This termination closes the upper end of a carbon fibre strut (13 mm outside, 11 mm inside) and houses a bought spring pivot that lets the strut twist. The neighbouring joint's face stands 3.5 mm beyond the tube's end, and the pivot needs 0.2 mm between that face and the termination. The pivot's fixed ring is 4.763 mm in diameter and 3.71 mm long; its turning core, 3.2 mm in diameter, reaches in to the ring's far end and must run free. The ring may be fixed only after it is seated, and nothing may reach the springs. Axial force is 65 N both ways at up to 30 Hz, and low moving mass matters. Production is 360 a year.

The ring has to stop at a known depth while the core inside it turns freely. A 4.8 mm bore, 3.71 mm deep, ends on a shoulder, and a 4.3 mm relief carries on behind it, 0.55 mm wider than the core all round, so the core can't rub on the shoulder. A 1 mm cross hole in the collar feeds glue to the ring once it is home.

The collar is 12 mm in diameter and 3.3 mm thick, which leaves the 0.2 mm gap to the joint. Behind it a 10.8 mm plug reaches 15 mm into the tube with 0.1 mm for glue, a shear of only 0.13 MPa at 65 N. The plug is bored to 8 mm to save mass.

I turn it from titanium grade 2, which is light and doesn't corrode against carbon fibre. Only the feed hole needs drilling from the side.

The part in build123d (millimetres):

```python
"""Upper fitting, drawn upside down: z runs from the tube's end into the tube, and the collar's face lies below, at z = -3.3."""

from build123d import *

POINT = 0.3  # height of a 118 degree drill point, in diameters
LARGE_L = 7.62
LARGE_BORE = 4.8
LARGE_RELIEF = 4.3
PIVOT_GAP = 0.2
SEAT_LEAD_IN = 0.2
FEED_D = 1
COLLAR_FEED_Z = -1.5
STRUT_FORK_L = 12.5
COLLAR_D = 12
TUBE_BORE = 11
TUBE_START = 16
PLUG_L = 15
PLUG_PLAY = 0.2
PLUG_BORE = 8
PLUG_BORE_L = 11


def mouth(at, out):
    """The place of a hole or screw: its z axis points out of the metal."""
    return Location(Plane(origin=at, z_dir=out))


def underneath(points, z=0):
    return [Pos(x, y, z) * Rot(180, 0, 0) for x, y in points]


TWIST_SEAT = (LARGE_L - PIVOT_GAP) / 2
COLLAR_FEED = mouth((COLLAR_D / 2, 0, COLLAR_FEED_Z), (1, 0, 0))


class SteppedHole(BasePartObject):
    """A round hole by its rows of diameter and depth, at each current location."""

    def __init__(self, *rows):
        corners = [(0, 0, -rows[0][1]), *((d / 2, 0, -depth) for d, depth in rows)] + [(0, 0, -rows[-1][1])] * bool(rows[-1][0])
        super().__init__(part=Solid.revolve(Face(Wire.make_polygon(corners)), 360, Axis.Z), mode=Mode.SUBTRACT)


def pivot_seat(bore, depth, relief, through):
    """The pivot's outer ring stops on a shoulder; its springs stay clear in the relief."""
    SteppedHole((bore + 2 * SEAT_LEAD_IN, 0), (bore, SEAT_LEAD_IN), (bore, depth), (relief, depth), (relief, through))


def fitting_profile(face):
    """Half section of a tube's end fitting, from its face round to the floor of its hollow; z = 0 is the tube's end."""
    collar, plug, bore = COLLAR_D / 2, (TUBE_BORE - PLUG_PLAY) / 2, PLUG_BORE / 2
    return [(collar - 0.5, face), (collar, face + 0.5), (collar, 0), (plug, 0), (plug, PLUG_L - 0.5), (plug - 0.5, PLUG_L), (bore, PLUG_L), (bore, PLUG_L - PLUG_BORE_L), (0, PLUG_L - PLUG_BORE_L - POINT * PLUG_BORE)]


face = STRUT_FORK_L + PIVOT_GAP - TUBE_START
with BuildPart() as fitting:
    with BuildSketch(Plane.XZ):
        Polygon((0, face), *fitting_profile(face), align=None)
    revolve(axis=Axis.Z)
    with Locations(*underneath([(0, 0)], face)):
        pivot_seat(LARGE_BORE, TWIST_SEAT, LARGE_RELIEF, PLUG_L - face)
    with Locations(COLLAR_FEED):
        SteppedHole((FEED_D, 0), (FEED_D, COLLAR_D / 2))

result = fitting.part
```
